An earthed aluminium shield, 106 mm wide and 226 long, has six open wells in its top, each with a live screw end inside. They need one earthed lid, or the plasma in the chamber will burn in them. The wells are 12.5 mm wide and lie 26 mm to either side of the centre line, at −67, 0 and +67 mm along it; M3 threads lie on the centre line at ±45 mm. The screw ends stop 1.5 mm below the shield's top face. Air must leave every well during pump-down, yet a glow can enter openings wider than 2.5 mm. The lid has to stand oxygen plasma, and carries no load. 200 a year.

A flat sheet does this: 5052 aluminium, 1.52 mm thick, laser cut and left bare so that it earths through its contact with the shield. It must stay flat, since a dish pressed into the wells would use up the 1.5 mm over the live screws.

The outline is 76 x 160 mm. It laps the outer wells by 5.75 mm at the sides and 6.75 mm at the ends, and stays well inside the shield's edges. Corners are rounded to 4 mm.

Each well gets its own 2 mm vent at its centre, under the 2.5 mm at which a glow could enter. Two 3.4 mm holes on the centre line take the M3 screws, which sit between the rows of wells and away from all live metal.

The part in CadQuery (millimetres):

```python
"""Well cover. Its underside is z = 0; the middle pair of wells, from which the others are measured, lies at y = 134.5."""

import cadquery as cq


def either_side(half, at=(0, 0)):
    return [(at[0] - half, at[1]), (at[0] + half, at[1])]


THIN = 1.52
CLEAR = {3: 3.4, 4: 4.5, 5: 5.5, 6: 6.6, 8: 8.5}  # clearance holes
LENGTH = 270
SEAL_Y = -15  # the face on which the door shuts
END_Y = SEAL_Y + LENGTH
DARK_SPACE = 2.5  # between live and earthed metal, too narrow for a glow
CASSETTE_R = 4
HEEL_T = 18
HEEL_Y = END_Y - HEEL_T
ELECTRODE_L = 200
ELECTRODE_Y = HEEL_Y - DARK_SPACE - ELECTRODE_L / 2
SPACERS = [p for y in (-67, 0, 67) for p in either_side(26, (0, ELECTRODE_Y + y))]
WELL_COVER, WELL_VENT, WELL_SCREWS = (76, 160), 2, [(0, ELECTRODE_Y + y) for y in (-45, 45)]

cover = (
    cq.Workplane("XY")
    .center(0, ELECTRODE_Y)
    .rect(*WELL_COVER)
    .extrude(THIN)
    .edges("|Z")
    .fillet(CASSETTE_R)
)
vents = cq.Workplane("XY").pushPoints(SPACERS).circle(WELL_VENT / 2).extrude(THIN)
screws = cq.Workplane("XY").pushPoints(WELL_SCREWS).circle(CLEAR[3] / 2).extrude(THIN)

result = cover.cut(vents).cut(screws)
```
